In two fingers of a robot hand a gearmotor lies in an open channel in the back of the first segment. Something must close the channel, keep the motor engaged and hold its cable. Measured from the knuckle's axis, x along the finger and heights toward the back, in mm:

- The segment's back is flat, 16 wide, at height 11.6. The channel in it is 10.1 wide, open toward the knuckle, and ends at x 32.5. M1.6 threads, 5 deep, lie at x 14 and 28, 6.5 to each side.
- The motor's round tail, 9 across, ends at x 3.5 with its centre at height 5.4. It mustn't slide back by more than 0.3. It pushes only lightly.
- A soldered lead of 1.4 leaves it at x 8, straight out of the back, and flexes with every grasp. The solder joint must take no pull.
- The lead's plug is already on when the cover is fitted.

Dry rooms; 240 a year.

The loads are small and the shape mixes a lid, a stop and a cable holder, so I print it in PA12 as one piece.

The lid is 1 mm thick and covers the back up to x = 37. Four 2 mm holes take M1.6 screws with room for a print's tolerance.

At the knuckle's end a wall 1 mm thick and 9 mm wide reaches 3.6 mm into the channel. It overlaps the motor's tail by 1.9 mm and stands 0.1 mm behind it. The motor can't leave its coupling, yet it isn't squeezed. The screw holes let the cover shift by 0.2 mm, and a print may be 0.2 mm out, so the gap could grow to 0.5 mm, over the 0.3 allowed. The cover is therefore pushed lightly toward the motor while its screws are tightened, which leaves 0.1 mm at most.

A slot 1.6 mm wide runs from that end to the lead. It is open at the end wall, so the lead slips in sideways and its plug needn't pass through.

At the slot's inner end a small tongue, 3 mm wide and 1.6 mm thick, stands up from the lid. The lead is tied to it, so flexing stops there and not at the solder. Ears on the tongue keep the tie in place.

CAD program (CadQuery, mm):

```python
"""Motor cover."""

import cadquery as cq

GEARBOX_L = 9
CAN_L = 15
ENCODER_T = 1
CAP_D = 9
CAP_L = 4
MOTOR_L = GEARBOX_L + CAN_L + ENCODER_T + CAP_L
FLOAT = 0.05  # round a motor: its pocket takes the torque, and its shaft only turns what it drives
FINGER_WHEEL_SETBACK = 8.5  # along the worm, from the motor's face to the wheel's axis
STOUT_PIP = (41, 2.5)
STOUT_W = 16
STOUT_BACK = -11.6
COVER_T, COVER_END, COVER_TAB, COVER_SCREWS = 1, 37, 3.6, ((14, -6.5), (14, 6.5), (28, -6.5), (28, 6.5))  # over the motor in the first segment
COVER_HOLE = 2  # ISO 273 coarse, since the cover is printed
LEAD_D = 1.4
TIE_W = 1.8
TIE_STAND = 1.8
SADDLE_W, SADDLE_T, SADDLE_EAR = 3, 1.6, 0.6  # for one lead

MOTOR_X = STOUT_PIP[0] - FINGER_WHEEL_SETBACK
COVER_Y, ENCODER_X = STOUT_BACK - COVER_T, MOTOR_X - GEARBOX_L - CAN_L - ENCODER_T / 2


def saddle():
    """The tongue that leads are tied to; its ears keep the tie on, and its end is rounded for the leads."""
    near, far = ENCODER_X + LEAD_D / 2, ENCODER_X + LEAD_D / 2 + SADDLE_T
    tie_y = COVER_Y - TIE_STAND
    ear, end = tie_y - TIE_W / 2 - 0.1, tie_y - TIE_W / 2 - 1.2

    def block(start, half_width):
        return (
            cq.Workplane("XY")
            .polyline([(near, start), (far, start), (far, end), (near, end)])
            .close()
            .extrude(half_width, both=True)
            .edges("|Z").edges("<Y").edges("<X")
            .fillet(1)
        )

    return block(COVER_Y, SADDLE_W / 2).union(block(ear, SADDLE_W / 2 + SADDLE_EAR))


def make_motor_cover():
    """Lies on the back of the first segment. Its end wall holds the motor on the worm, and the lead leaves through its slot.
    The origin is on the knuckle's axis, with x along the finger; y points away from the back, so a height toward the back is -y."""
    tail, slit = MOTOR_X - MOTOR_L - 2 * FLOAT, LEAD_D / 2 + 0.1
    plate_start, slot_end = tail + 1.5, ENCODER_X + LEAD_D / 2

    plate = (
        cq.Workplane("XZ", origin=((plate_start + COVER_END) / 2, STOUT_BACK, 0))
        .rect(COVER_END - plate_start, STOUT_W)
        .extrude(COVER_T)
        .edges("|Y")
        .fillet(1)
    )
    end_wall = (
        cq.Workplane("XY")
        .polyline([
            (tail + 2, COVER_Y),
            (tail + 2, STOUT_BACK),
            (tail, STOUT_BACK),
            (tail, STOUT_BACK + COVER_TAB),
            (tail - COVER_T, STOUT_BACK + COVER_TAB),
            (tail - COVER_T, COVER_Y),
        ])
        .close()
        .extrude(CAP_D / 2, both=True)
        .edges("|Z").edges("<Y").edges("<X")
        .fillet(COVER_T)
    )
    slot = cq.Workplane("XZ").center(slot_end / 2, 0).rect(slot_end, 2 * slit).extrude(-COVER_Y)
    screws = cq.Workplane("XZ").pushPoints(COVER_SCREWS).circle(COVER_HOLE / 2).extrude(-COVER_Y)

    return plate.union(end_wall).cut(slot).cut(screws).union(saddle())


result = make_motor_cover()
```
